Wanted: the clockwise propeller, seen from above, for a 5-inch racing quadcopter. The other hand is a separate job.

It stands on a flat seat 13 mm across, over an M5 stud that rises 14.6 mm from the seat. A flanged lock nut 6.2 mm tall must engage fully above the hub. The neighbouring rotor's axis is 131 mm away, and it swings the same disc; the body's edge is 67 mm from this axis.

At full throttle it turns at 25,500 rpm and should pull about 9 N, with a pitch speed a little over 40 m/s. Blades hit gates and grass, and owners treat them as consumables, so the piece must be cheap. 4,000 a year go out on new aircraft.

A cheap piece that is often broken has to come from a mould in one shot. I use PA6-GF30, stiff enough to hold its pitch.

The disc is 127 mm, which leaves 4 mm to its neighbour. Three blades give the area that the diameter cannot. The pitch is 102 mm: 0.102 × 425 turns a second = 43 m/s. Inside a radius of about 33 mm I hold the blade angle at 26°, because true pitch would stand the root taller than the hub.

Each blade thins from 2.4 mm at the root to 1 mm at the tip, with edges 0.7 mm thick that fill and survive grass. A blade of about 1.1 g centred near 30 mm pulls 0.0011 × 0.030 × 2670² = 235 N, some 15 MPa at the root.

The hub is 7.5 mm tall, so the nut still has 0.9 mm of stud above it. Six small blind holes thin the hub so that it cools evenly.

The model, in build123d:

```python
"""Propeller CW."""

import math
from build123d import *

HUB_D, HUB_H, HUB_BORE, PROP_PITCH, ROOT_ANGLE, BLADES, BLADE_EDGE = 13.3, 7.5, 5.1, 102, 26, 3, 0.7
HUB_CORES = (4.5, 1.6, 5)                       # radius, diameter, depth
BLADE = [  # radius, leading edge, trailing edge, thickness, height of the flat face
    (4, 4.2, -4.2, 2.4, 3), (11, 5.7, -5, 2.2, 3), (19, 6.9, -5.4, 1.9, 3), (28, 7.5, -5.2, 1.7, 2.9), (38, 7.4, -4.6, 1.5, 3.5),
    (48, 6.6, -3.9, 1.3, 4.2), (56, 5.2, -3.2, 1.2, 4.7), (61, 3.6, -2.6, 1.1, 5), (63.4, 1.4, -2.2, 1, 5.1)]
UP = (Align.CENTER, Align.CENTER, Align.MIN)


def blade_slope(radius):
    """The pitch, eased toward the root so that the blade stays within the hub's height."""
    return min(PROP_PITCH / (2 * math.pi * radius), math.tan(math.radians(ROOT_ANGLE)))


def make_propeller_ccw():
    with BuildPart() as blade:
        for radius, lead, trail, thick, height in BLADE:
            slope = blade_slope(radius)
            back = [(lead - part * (lead - trail), rise) for part, rise in ((0, BLADE_EDGE), (0.35, thick), (0.75, (2 * thick + BLADE_EDGE) / 3), (1, BLADE_EDGE))]
            nose, *crest, tail = [(y, height + slope * y + rise) for y, rise in back]
            with BuildSketch(Plane.YZ.offset(radius)):
                with BuildLine():
                    Polyline(tail, (trail, tail[1] - BLADE_EDGE), (lead, nose[1] - BLADE_EDGE), nose)
                    Spline(nose, *crest, tail)
                make_face()
        loft()
    with BuildPart() as propeller:
        Cone(HUB_D / 2, HUB_D / 2 - 0.15, HUB_H, align=UP)
        with PolarLocations(0, BLADES):
            add(blade.part)
        Cone(HUB_BORE / 2 + 0.1, HUB_BORE / 2, HUB_H, align=UP, mode=Mode.SUBTRACT)
        with PolarLocations(HUB_CORES[0], 2 * BLADES):
            Cone(HUB_CORES[1] / 2 + 0.05, HUB_CORES[1] / 2, HUB_CORES[2], align=UP, mode=Mode.SUBTRACT)
    return propeller.part


other_hand = make_propeller_ccw()
with BuildPart() as propeller:
    add(other_hand)
    mirror(about=Plane.XZ, mode=Mode.REPLACE)

result = propeller.part
```
